- Front length of a hollow drive shaft in a robot's forearm. It turns a bevel gear in the wrist.
- Datum: the joint with the rear length, x forward.
- Rear length: ends in a 12 mm spigot, 18 mm long, pressed into this piece.
- An 8 mm rod runs right through at its own speed. Its needle bearing, 12 mm outside and 8 mm long, must be held in this piece near the joint.
- A needle bearing in the surrounding tube runs directly on this piece: 15 mm, x 28 to 40.
- Front ball bearing: 12 mm bore, x 237.5 to 242.5, then a 5 mm collar.
- Bevel gear: 12 mm bore with two flats, from x 247.5. A seal inside it begins at x 254.5.
- Surrounding parts leave an 18 mm way.
- Peak 0.42 N m at 5,200 rpm, in grease at the front.
- Yearly need: 1,000.

One socket does two jobs. It is 12 mm across and 26.5 mm deep. The rod's bearing goes in first, and the pressed spigot then shuts it in with 0.5 mm to spare, so no ring or groove is needed.

The outside is 15 mm, which is the needle bearing's running size and leaves 1.5 mm a side in the 18 mm way. The 9 mm bore clears the rod by 0.5 mm a side. Such small gaps at 5,200 rpm call for a straight piece, so it is drawn C45 tube straightened to 0.1 mm. The raceway is hardened, then outside and socket are ground true to the bore.

At x 237.5 the tube steps down to 12 mm, and the ball bearing stops on that shoulder. Two flats at the tip drive the gear, which is bonded on. The wall there is 0.9 mm. Taken as a plain ring, it sees about 3 MPa at peak torque.

The model, in build123d:

```python
"""Bend tube. It runs forward along z, and its joint with the rear length lies at z = 104: the brief's x is z - 104."""

import math
from typing import NamedTuple
from build123d import *

FOREARM = 620
LEAD_IN = 0.5
PLAY = 0.02  # comes off every spigot and shaft that slides into its seat; the seats are gauged to H7
FLAT_PLAY = 0.13
CUP_PRESS = 0.025
PITCH = {3: 0.5, 4: 0.7, 5: 0.8, 6: 1, 8: 1.25, 10: 1.5, 12: 1.75, 14: 1.5, 16: 1, 17: 1, 18: 1, 23: 1, 30: 1.5}


class Cut(NamedTuple):
    """A machined feature. It is cut from `side`, starts at `level` on that axis and stands at the points `at` on the other two."""
    kind: str  # face, pocket, round, spot (a round that is drilled flat), seat (a round that fits), bore (a deep seat, drilled flat and reamed), spigot, drill, tap, ream or notch
    side: str
    level: float
    at: tuple
    size: object  # a diameter; width, height and corner radius; or a notch's length and direction
    depth: float = 0
    over: float = 0  # metal that stands above the level
    core: float = 0  # diameter that is open already
    island: float = 0  # diameter that is left standing


def grid(width, height, about=(0, 0)):
    """The corners of a rectangle, or the two ends of a line."""
    return tuple(dict.fromkeys((about[0] + i * width / 2, about[1] + j * height / 2) for i, j in ((-1, -1), (1, -1), (1, 1), (-1, 1))))


BEARINGS = {"688": (8, 16, 5), "698": (8, 19, 6), "6801": (12, 21, 5), "6901": (12, 24, 6), "6903": (17, 30, 7), "6804": (20, 32, 7), "6806": (30, 42, 7)}  # all 2RS
BEVEL_BACK = 20
SHIM, SHIM_COLLAR = 0.5, 5  # behind the bevels, picked to set their mesh
FLAT = 0.5  # depth of flats on shafts
BEND_TUBE_D = 15
BEND_TUBE_BORE = 9
TUBE_JOINT_X, TUBE_SPIGOT = 104, 18
ROD_BEARING_X = TUBE_JOINT_X + TUBE_SPIGOT + 0.5
NEEDLE_BEARING_OD = 12  # outside diameter, once pressed in
NEEDLE_BEARING_L = 8  # width
BEND_CROSS_X, TURN_CROSS_X = -249, -189
SHAFT_TIP = 9.5
ROD_SEAL = (8, 12, 3)  # in the toe of the bend tube's bevel, it shuts the ring between tube and rod
ROD_SEAL_FLOOR = SHAFT_TIP + ROD_SEAL[2]


def on(side, level=0, at=(0, 0), turn=0):
    """The place at `level` on an axis, with z pointing out of that side; `at` lies on the other two axes."""
    k = "XYZ".index(side[1])
    origin, normal = list(at), [0, 0, 0]
    origin.insert(k, level)
    normal[k] = int(side[0] + "1")
    return Plane(origin, x_dir=(0, 1, 0) if k == 0 else (1, 0, 0), z_dir=normal).location * Rot(0, 0, turn)


def mouths(cut, lift=0):
    """The places of a feature's holes, `lift` above their mouths."""
    return [on(cut.side, cut.level, at) * Pos(0, 0, lift) for at in cut.at]


def holes(frame, cut, lift=0):
    return [frame * place for place in mouths(cut, lift)]


def outline(corners):
    """A polygon; a third number rounds that corner."""
    with BuildSketch() as sketch:
        area = sum(a[0] * b[1] - a[1] * b[0] for a, b in zip(corners, [*corners[1:], corners[0]]))
        Polygon(*[c[:2] for c in (corners if area > 0 else corners[::-1])], align=None)
        for x, y, radius in (c for c in corners if len(c) > 2):
            fillet(sketch.vertices().sort_by_distance((x, y, 0))[0], radius)
    return sketch.sketch


def oblong(width, height, radius=0):
    with BuildSketch() as sketch:
        if 2 * radius >= min(width, height):
            SlotOverall(max(width, height), min(width, height), rotation=90 * (height > width))
        elif radius:
            RectangleRounded(width, height, radius)
        else:
            Rectangle(width, height)
    return sketch.sketch


def revolved(profile, place=Location(), mode=Mode.ADD):
    """Revolves corners given as diameter, height and perhaps a radius."""
    section = place * Plane.XZ.location * outline([(c[0] / 2, *c[1:]) for c in profile])
    return revolve(section.faces(), Axis.Z.located(place), mode=mode)


def disc(diameter, start, end, place=Location(), bore=0, mode=Mode.ADD):
    return revolved([(bore, start), (diameter, start), (diameter, end), (bore, end)], place, mode)


def pad(place, size, height, draft=0, mode=Mode.ADD):
    """Extrudes a rectangle of width, height and corner radius."""
    return extrude(place * oblong(*size), height, taper=draft, mode=mode)


def stepped(start, steps, edge=LEAD_IN, bore=False):
    """The line of a shaft or bore from its steps (diameter, end), with each outer corner chamfered but those of its lowest shoulders."""
    way, line = -1 if bore else 1, []
    for k, (d, end) in enumerate(steps):
        rises = (way * (d - steps[j][0]) if 0 <= j < len(steps) else math.inf for j in (k - 1, k + 1))
        before, after = (min(edge, rise / 4) if rise >= 1.5 else 0 for rise in rises)
        line += [(d - 2 * way * before, start), (d, start + before)] if before > 0 else [(d, start)]
        line += [(d, end - after), (d - 2 * way * after, end)] if after > 0 else [(d, end)]
        start = end
    return line


def turned(outside, inside=None, place=Location()):
    revolved([*outside, *(inside[::-1] if inside else [(0, outside[-1][1]), (0, outside[0][1])])], place)


def drilled_depth(cut):
    """How deep the drill's full diameter goes."""
    return cut.depth + (2.5 * PITCH[cut.size] if cut.kind == "tap" else {"ream": 1, "bore": SHIM}.get(cut.kind, 0))


def drill_size(cut):
    if cut.kind == "tap":
        return round(cut.size - PITCH[cut.size] + 0.01, 1)
    return round(cut.size) - (0.2 if cut.size <= 13 else 0.5) if cut.kind in ("ream", "bore") else cut.size


def cutter(cut):
    """What one hole, seat, pocket or facing cut takes away, below z = 0."""
    d, top, floor = cut.size, cut.over, -cut.depth
    with BuildPart() as room:
        if cut.kind in ("face", "pocket"):
            pad(Pos(0, 0, floor), d, top - floor)
        elif cut.kind == "notch":
            along = Rot(0, 0, d[1])
            extrude(along * Plane.YZ.location * outline([(-cut.depth, 0), (0, floor), (cut.depth, 0)]), d[0] / 2, both=True)
            for end in grid(d[0], 0):
                revolved([(0, floor), (2 * cut.depth, 0), (0, 0)], along * Pos(end) * Rot(0, 0, 90))
        elif cut.kind in ("round", "spot"):
            disc(d, floor, top, bore=cut.island)
        elif cut.kind == "bore":  # a shim fills the end that the reamer leaves
            revolved([(0, -drilled_depth(cut)), (drill_size(cut), -drilled_depth(cut)), (drill_size(cut), floor), (d, floor), (d, top), (0, top)])
        elif cut.kind == "seat":
            revolved([(0, floor), (d, floor), (d, -LEAD_IN), (d + 2 * LEAD_IN, 0), (0, 0)])
        elif cut.kind == "spigot":
            revolved([(cut.island, floor), (d, floor), (d, 0), (cut.island - 2 * LEAD_IN, 0), (cut.island, -LEAD_IN)])
        else:
            core, end = drill_size(cut), -drilled_depth(cut)
            pilot = [(core, end), (core, floor)] if core < d else []
            revolved([(0, end - core / 2 * math.tan(math.radians(20))), *pilot, (d, floor), (d, top), (0, top)])
    return room.part


def machine(cuts, tilt=(0, 0, 0)):
    """Makes the cuts on a piece that is turned by `tilt` for them."""
    for cut in cuts.values():
        tool = cutter(cut)
        with Locations(*holes(Rot(*tilt).inverse(), cut)):
            add(tool, mode=Mode.SUBTRACT)


TUBE_SHOULDER_X, ROD_SHOULDER_X = (x - BEVEL_BACK + SHIM - SHIM_COLLAR for x in (BEND_CROSS_X, TURN_CROSS_X))  # the bearings of tube and rod stop here
TUBE_BEARING_X = TUBE_SHOULDER_X - BEARINGS["6801"][2]


class Turned(NamedTuple):
    outside: list
    inside: list = None
    cuts: dict = {}


def flat(diameter, z, length=7, side="+X"):
    return Cut("pocket", side, int(side[0] + "1") * (diameter / 2 - FLAT), ((0, z),), (diameter + 8, length, 3), over=FLAT + 0.5)


def driving_flats(diameter, start, length):
    """Two flats that run out at a tube's end; its hub is bonded on them."""
    return {name: flat(diameter - FLAT_PLAY, start + length / 2, abs(length), side) for name, side in (("first flat", "+X"), ("second flat", "-X"))}


TUBE_TIP_X = FOREARM + BEND_CROSS_X - ROD_SEAL_FLOOR
TUBE_SOCKET_X = ROD_BEARING_X + NEEDLE_BEARING_L
BEND_TUBE = Turned(stepped(TUBE_JOINT_X, [(BEND_TUBE_D, FOREARM + TUBE_BEARING_X), (12 - PLAY, TUBE_TIP_X)], 0.3),
                   [*stepped(TUBE_JOINT_X, [(NEEDLE_BEARING_OD - CUP_PRESS, TUBE_SOCKET_X), (BEND_TUBE_BORE, TUBE_TIP_X)], 0.3, True)[:3],
                    (BEND_TUBE_BORE, TUBE_SOCKET_X), (BEND_TUBE_BORE, TUBE_TIP_X)],
                   driving_flats(12, FOREARM + BEND_CROSS_X - BEVEL_BACK, 12))
piece = BEND_TUBE

with BuildPart() as part:
    turned(piece.outside, piece.inside)
    machine(piece.cuts)

result = part.part
```
